- One of four feet that fix a 0.5 kg transformer to a mounting plate. Supplied loose and pushed in by hand; it must stay put until screwed down.
- Datum: the foot of the transformer's flat face, where it meets the plate.
- The face has a slot 11.4 mm wide and 3 high, its floor 2 mm above the plate. It narrows by 0.5° on every side going in. A foot from the opposite face shares it, so each has 20 mm.
- Each side of the transformer has a slot for such a foot too, 13 mm wide, 3 high and only 7.5 deep, its floor also 2 mm above the plate.
- The plate's M4 screw stands 10 mm out from the face, on the slot's centre line.
- The screw must pull the transformer firmly down.
- The whole assembly, 40 mm long between its faces, may take 80 mm with feet on both.
- Indoors, flame retardant.
- 200,000 a year.

Four small feet per transformer have to be cheap, so each is one PA6 V0 moulding with draft and no undercuts.

A blade, 11 × 2.6 mm, goes 7.5 mm into the slot until the sole butts against the face. Two narrow ridges on top, with a lead-in, bring it to 3.1 mm in a 3 mm slot. They are crushed on the way in and hold the foot by friction; a full-width fit that tight would be hard to push.

The sole's underside lies 1.8 mm below the blade, while the slot's floor is 2 mm up. It therefore hangs 0.2 mm clear of the plate, and the screw has to draw the transformer down to close that gap.

The sole is 16 × 16 mm, so two feet add 32 mm to the length, 72 in all. It is 3.8 mm thick, with a 4.5 mm hole for the screw. The blade laps 3 mm onto the sole, to join them solidly.

CAD program (CadQuery, mm):

```python
"""Panel bracket. Cranked foot; its sole butts against the case on x = 0. The sole's underside is z = 0, 0.2 mm above the plate until the screw is tightened."""

import cadquery as cq

DEPTH = 40
WALL = 2
DRAFT = 1
EDGE_R = 1
FOOT_H = 3
SIDE_SLOT_D = 7.5
CRUSH = 0.1
BREAK = 0.3
FIXING_PITCH, FIXING_HOLE = 60, 4.5  # M4 panel screws on 44 x 60
BLADE_W, BLADE_T, BLADE_LAP, SOLE_L, SOLE_W, SCREW_SEAT = 11, 2.6, 3, 16, 16, 3.8
BLADE_RIB, BLADE_RIB_PITCH, BLADE_LEAD = 0.6, 6, 4.5  # crushed under the slot's roof by a push of 30 N
DRAW = 0.2  # the sole stands clear of the panel until its screw draws the case down
SOLE_T = WALL - DRAW

sole = cq.Sketch().rect(SOLE_L, SOLE_W).vertices().fillet(EDGE_R)
bracket = (
    cq.Workplane(cq.Plane((SOLE_L / 2, 0, SOLE_T), (1, 0, 0), (0, 0, -1)))
    .placeSketch(sole)
    .extrude(SOLE_T, taper=DRAFT)
)

# the blade that enters the slot laps onto the sole
blade = (
    cq.Workplane("XY", origin=((BLADE_LAP - SIDE_SLOT_D) / 2, 0, SOLE_T))
    .placeSketch(cq.Sketch().rect(SIDE_SLOT_D + BLADE_LAP, BLADE_W).vertices().fillet(EDGE_R))
    .extrude(BLADE_T, taper=DRAFT)
    .faces(">Z")
    .edges()
    .chamfer(BREAK)
)
bracket = bracket.union(blade)

# two ridges with a lead-in keep it in the slot
ridge = FOOT_H + CRUSH - BLADE_T
top = SOLE_T + BLADE_T
for side in -1, 1:
    y = side * BLADE_RIB_PITCH / 2
    sections = [
        cq.Wire.makePolygon(
            [
                cq.Vector(x, y - BLADE_RIB / 2, top),
                cq.Vector(x, y + BLADE_RIB / 2, top),
                cq.Vector(x, y, top + height),
            ],
            close=True,
        )
        for x, height in (
            (EDGE_R / 2 - SIDE_SLOT_D, CRUSH),
            (BLADE_LEAD - SIDE_SLOT_D, ridge),
            (0, ridge),
        )
    ]
    bracket = bracket.union(cq.Workplane(obj=cq.Solid.makeLoft(sections, True)))

# the sole thickens up to the screw's seat
seat = (
    cq.Workplane("XY", origin=(SOLE_L / 2, 0, SOLE_T))
    .placeSketch(sole)
    .extrude(SCREW_SEAT - SOLE_T, taper=DRAFT)
)
hole = (
    cq.Workplane("XY")
    .center((FIXING_PITCH - DEPTH) / 2, 0)
    .circle(FIXING_HOLE / 2)
    .extrude(SCREW_SEAT)
)

result = bracket.union(seat).cut(hole)
```
